A gantry bridge runs along two stone beams, and this part holds a hydraulic absorber that stops it at the end. Measure from the beam's vertical inner face: the absorber, M12 x 1, lies parallel to it with its axis 14 mm away. Two M5 threaded inserts in the face sit 14 and 37 mm below that axis, in one vertical line. A polyurethane bumper with a 6 mm long M4 stud must face the bridge, 25 mm below the absorber. The beam's top is 14 mm above the axis. With the load at one side, a crash puts about 1.6 kN on the absorber along its axis, and its setting must not creep. Each machine has four, at both ends of both beams, so the bridge may come from either side; that makes 200 a year.

At 200 a year I mill it from 6061 bar, 25 x 26 x 58 mm. The absorber's thread runs through the full 26 mm, with 5 mm of metal on its free side and 4 mm above. An M4 set screw from the top locks the setting.

Both ends have the M4 bumper thread, 8 mm deep, so one shape serves all four places. The M5 heads sink 6 mm into the free face.

The absorber pushes 25.5 mm above the midpoint of the screws: 1.6 kN x 25.5 mm = 41 N m. Over their 23 mm spacing that is 1.8 kN each, and with half the direct load the upper screw sees 2.6 kN sideways. Friction may not hold that, so the block can shift within its 5.5 mm holes. The absorber's position needs checking after a crash.

CAD program (FreeCAD, mm):

```python
"""Stop block."""

import FreeCAD as App
import Part
from FreeCAD import Vector

METRIC = {3: (0.5, 3.4, 6.5, 5.5, 2.5), 4: (0.7, 4.5, 8, 7, 3), 5: (0.8, 5.5, 9.5, 8.5, 4), 6: (1, 6.6, 11, 10, 5), 8: (1.25, 9, 15, 13, 6), 10: (1.5, 11, 18, 16, 8)}
STOP_T = 25
STOP_L = 26
SHOCK_X = -14
SHOCK_D = 12
STOP_SPAN, STOP_SCREWS, STOP_SINK, STOP_BUMPER = (-48, 10), [(0, -14), (0, -37)], 6, -25  # heights from the shock absorber
WAYS = {"+x": (1, 0, 0), "-x": (-1, 0, 0), "+y": (0, 1, 0), "-y": (0, -1, 0), "+z": (0, 0, 1), "-z": (0, 0, -1)}


def on(side, level, points):
    """Places on the face that looks toward side, z pointing out of it. A point gives the other two coordinates."""
    k = "xyz".index(side[1])
    turn = App.Rotation(Vector(0, 0, 1), Vector(*WAYS[side]))
    return [App.Placement(Vector(*p[:k], level, *p[k:]), turn) for p in points]


def bored(shape, places, d, depth):
    for place in places:
        cutter = Part.makeCylinder(d / 2, depth, Vector(0, 0, -depth))
        shape = shape.cut(cutter.transformed(place.toMatrix()))
    return shape


def tapped(shape, places, m, depth):
    """Blind threads, with the tap drill's run-out and point."""
    pitch = METRIC[m][0]
    drill = m - pitch
    drilled = depth + 2 * pitch
    shape = bored(shape, places, m, depth)
    shape = bored(shape, places, drill, drilled)
    for place in places:
        point = Part.makeCone(drill / 2, 0, 0.3 * drill, Vector(0, 0, -drilled), Vector(0, 0, -1))
        shape = shape.cut(point.transformed(place.toMatrix()))
    return shape


def counterbored(shape, places, m, sink, depth):
    _, hole, bore, *_ = METRIC[m]
    shape = bored(shape, places, bore, sink)
    return bored(shape, places, hole, depth)


SHOCK_LOCK = on("+z", STOP_SPAN[1], [(SHOCK_X, 0)])

stop = Part.makeBox(STOP_T, STOP_L, STOP_SPAN[1] - STOP_SPAN[0], Vector(-STOP_T, -STOP_L / 2, STOP_SPAN[0]))
edges = [e for e in stop.Edges if abs(e.CenterOfMass.x + STOP_T) < 0.001 and abs(e.CenterOfMass.y) < 0.001]
stop = stop.makeFillet(4, edges)
stop = bored(stop, on("+y", STOP_L / 2, [(SHOCK_X, 0)]), SHOCK_D, STOP_L)  # M12 x 1
stop = bored(stop, SHOCK_LOCK, 4, STOP_SPAN[1])  # a set screw keeps the absorber's setting
stop = tapped(stop, on("+y", STOP_L / 2, [(SHOCK_X, STOP_BUMPER)]) + on("-y", -STOP_L / 2, [(SHOCK_X, STOP_BUMPER)]), 4, 8)
stop = counterbored(stop, on("-x", -STOP_T, STOP_SCREWS), 5, STOP_SINK, STOP_T)

result = stop.removeSplitter()
Part.show(result)
```
